- Job: a quarter of the load deck of a 20 t transfer platform. Datum: the platform's centre, x lengthwise, y across.
- Butts against its neighbours along x = 0 and y = 0, and is welded to the frame below.
- The frame's rim has its outer faces at x = 2,975 and y = 1,375, with a corner of 90 mm radius. The plate covers the rim and leaves a ledge for the weld, but stays inside the bumper's nose at 3,030 and 1,430.
- A flush service hatch, 360 mm square with 6 mm corner radii, sits at (1750, 775).
- Clear spans between stiffeners are up to 359 mm. Beside the hatch, from x = 1,150 to 2,350, they reach 648 mm, helped by brackets and the hatch's ledge.
- Load: 49 kN on a foot 250 mm square.
- Indoors; 24 a year.

The foot decides the thickness. I take 12 mm S355. As a simply supported strip over the 359 mm span, the moment is 49,050/4 × (359 − 125) = 2.87 kN m. At mid-span the foot's load works on its own width plus 0.6 of the span, 250 + 0.6 × 359 = 465 mm, and that gives 257 MPa. S355 yields at 355 MPa, so 12 mm holds with a factor of 1.38. Beside the hatch the same sum over 648 mm gives 6.41 kN m on 639 mm of width, or 418 MPa: the plate alone would yield. There it relies on the brackets and the ledge, which the sum leaves out, so that bay belongs in the load test, and no foot may stand on it until it has passed. If the plate stays bent, the bay needs more stiffeners.

Laser cutting suits 24 plates a year and cuts outline and opening together. At 3,000 x 1,400 mm the quarter fits a 3,000 x 1,500 bed.

The edge stands 25 mm beyond the rim, which leaves room for a fillet weld underneath. The outer corner has a radius of 115 mm, so this overhang stays even round the bend. The hatch opening is 363 mm square with 7.5 mm corners: 1.5 mm of gap all round, enough for paint and for lifting the hatch out.

The model, in CadQuery:

```python
"""Deck plate."""

import cadquery as cq

LENGTH = 6000
WIDTH = 2800
PLATE = 12
DECK_R = 115
MODULE_X, MODULE_Y = 1750, 775
HATCH = 360
HATCH_GAP = 1.5
HATCH_R = 6
BIG_HATCH, BIG_HATCH_Y = (1060, 720), 840


def make_deck_plate(big_hatch=False):  # a quarter of the deck: four are butt welded, since the laser takes 3000 x 1500
    part = (
        cq.Workplane("XY")
        .box(LENGTH / 2, WIDTH / 2, PLATE, centered=(False, False, True))
        .edges("|Z and >X and >Y")
        .fillet(DECK_R)
    )
    hatch = (
        cq.Workplane("XY")
        .box(HATCH + 2 * HATCH_GAP, HATCH + 2 * HATCH_GAP, PLATE)
        .edges("|Z")
        .fillet(HATCH_R + HATCH_GAP)
    )
    part = part.cut(hatch.translate((MODULE_X, MODULE_Y, 0)))
    if big_hatch:
        opening = (
            cq.Workplane("XY")
            .box(BIG_HATCH[0] + 2 * HATCH_GAP, BIG_HATCH[1] + 2 * HATCH_GAP, PLATE)
            .edges("|Z")
            .fillet(HATCH_R + HATCH_GAP)
        )
        part = part.cut(opening.translate((0, BIG_HATCH_Y, 0)))
    return part


result = make_deck_plate()
```
